Two small ball-screw slides in a haptic device each need a support that holds the screw's driven end and takes all its thrust. Measure from the inner face, towards the motor, and from the bed.

- Screw axis 10 above the bed, 3 mm journal.
- Bearings: two flanged ball bearings 3 × 7 × 3, flange 8.1 × 0.8, with a shim between the inner rings, nominally 0.5 and picked at assembly. An M3 nut on the journal clamps them.
- The first bearing's outer flange face lies 6.3 in from the inner face.
- The ball nut's 10 mm body stands 6 beyond its lug, and the lug must be able to touch the inner face.
- An 11 mm coupling starts at 15.5.
- Bed: M4 threads at 7.5, 13 to each side of the axis; 2 mm pins, 3 high, at 2.5 on the left, seen from the motor, and at 12.5 on the right, also 13 out.
- A moving foot passes 20 above the bed.
- Thrust up to 120 N either way. Two a year.

Thrust comes from both directions, so the two bearing flanges face outward against the ends of one seat. The seat is 4.9 mm long. That leaves 0.5 mm between the outer rings. The shim is picked a little thinner than this gap, so that the nut draws the inner rings together and takes out the end play. The seat is reamed straight through, which keeps both bearings on one axis.

An 11 mm recess from the inner face lets the ball nut's body enter, so its length does not cost stroke. The nut's body stops 0.3 mm short of the bearing. A second recess, 3 mm deep, takes the other flange and most of the clamp nut.

The body is 18 mm wide, which leaves 3.5 mm of wall beside the recesses, and 19 mm high, 1 mm under the passing foot. A 7 mm foot takes the M4 screws and slips onto the pins.

It is milled from steel C45, which expands like the bearing rings, so the press fit stays. Blackening, kept oiled, protects it from rust and leaves the seats' size all but unchanged.

CAD program (build123d, mm):

```python
"""Fixed support."""

import math
from collections import namedtuple
from build123d import *

THREAD_PITCH = {1.6: 0.35, 2: 0.4, 2.5: 0.45, 3: 0.5, 4: 0.7, 6: 1}
CLEARANCE = {1.6: 1.8, 2: 2.4, 2.5: 2.9, 3: 3.4, 4: 4.5, 6: 6.6}
LEAD_IN = 0.3
SLIP, PRESS = 0.02, 0.01  # added to a hole that slips onto a pin; taken off a seat that grips a bearing
DRILL_POINT = 140
Bearing = namedtuple("Bearing", "bore outer width flange rim", defaults=(0, 0))
SCREW_BEARING = Bearing(3, 7, 3, 8.1, 0.8)  # F683ZZ
SHIM_T = 0.5
PIN_D = 2
PIN_L = 8
PIN_SEAT = PIN_D + SLIP
BED_FLOOR = 5
SCREW_H = 10
SUPPORT_W, SUPPORT_L, SUPPORT_H, SUPPORT_BODY, SUPPORT_FOOT, SUPPORT_SCREWS, SUPPORT_BEVEL = 34, 15, 19, 18, 7, 26, 1
RECESS_D, BEARING_FACE = 11, 6.3  # room for the ball nut's body at the end of its stroke
SEAT_L = 2 * (SCREW_BEARING.width - SCREW_BEARING.rim) + SHIM_T  # the shim between the inner rings is picked to take out the end play
SEAT_FROM = BEARING_FACE + SCREW_BEARING.rim
SUPPORT_PINS = ((-2.5, 13), (-12.5, -13))
UP = (0, 0, 1)
DOWN = (0, 0, -1)
PLUS_X = (1, 0, 0)
MINUS_X = (-1, 0, 0)
Holes = namedtuple("Holes", "kind d depth way at through", defaults=(False,))  # kind: drill, tap, ream, bore (flat) or sink


def pilot(holes):
    """Diameter and full depth of the drill that goes before a tap or a reamer."""
    if holes.kind == "tap":
        return holes.d - THREAD_PITCH[holes.d], holes.depth + 1.6 * THREAD_PITCH[holes.d]
    if holes.kind == "ream":
        return round(holes.d - 0.2, 1), holes.depth + 0.6
    return holes.d, holes.depth


def hole_shape(holes):
    """One hole, from its mouth along +z."""
    r, (d, deep) = holes.d / 2, pilot(holes)
    mouth = [(r + LEAD_IN, 0), (r, LEAD_IN)] if holes.kind == "ream" else [(r, 0)]
    if holes.kind == "sink":
        floor = [(0, r)]
    elif holes.through or holes.kind == "bore":
        floor = [(r, holes.depth), (0, holes.depth)]
    else:
        step = [(r, holes.depth), (d / 2, holes.depth)] if d < holes.d else []
        floor = [*step, (d / 2, deep), (0, deep + d / 2 / math.tan(math.radians(DRILL_POINT / 2)))]
    with BuildPart() as hole:
        with BuildSketch(Plane.XZ):
            Polygon((0, 0), *mouth, *floor, align=None)
        revolve(axis=Axis.Z)
    return hole.part


def drill(table):
    for holes in table:
        shape = hole_shape(holes)
        with Locations(*[Plane(at, z_dir=holes.way).location for at in holes.at]):
            add(shape, mode=Mode.SUBTRACT)


def block(x0, x1, y0, y1, z0, z1, mode=Mode.ADD):
    with Locations((x0, y0, z0)):
        Box(x1 - x0, y1 - y0, z1 - z0, align=Align.MIN, mode=mode)


SUPPORT_HOLES = [
    Holes("drill", CLEARANCE[4], SUPPORT_FOOT, DOWN, [(-SUPPORT_L / 2, s * SUPPORT_SCREWS / 2, SUPPORT_FOOT) for s in (-1, 1)], True),
    Holes("bore", RECESS_D, SEAT_FROM, MINUS_X, [(0, 0, SCREW_H)]),
    Holes("ream", SCREW_BEARING.outer - PRESS, SUPPORT_L - SEAT_FROM, MINUS_X, [(-SEAT_FROM, 0, SCREW_H)], True),
    Holes("bore", RECESS_D, SUPPORT_L - SEAT_FROM - SEAT_L, PLUS_X, [(-SUPPORT_L, 0, SCREW_H)]),
    Holes("ream", PIN_SEAT, PIN_L - BED_FLOOR + 0.5, UP, [(*p, 0) for p in SUPPORT_PINS])]

with BuildPart() as support:
    block(-SUPPORT_L, 0, -SUPPORT_W / 2, SUPPORT_W / 2, 0, SUPPORT_FOOT)
    block(-SUPPORT_L, 0, -SUPPORT_BODY / 2, SUPPORT_BODY / 2, 0, SUPPORT_H)
    chamfer(support.edges().filter_by(Axis.X).group_by(Axis.Z)[-1], SUPPORT_BEVEL)
    drill(SUPPORT_HOLES)

result = support.part
```
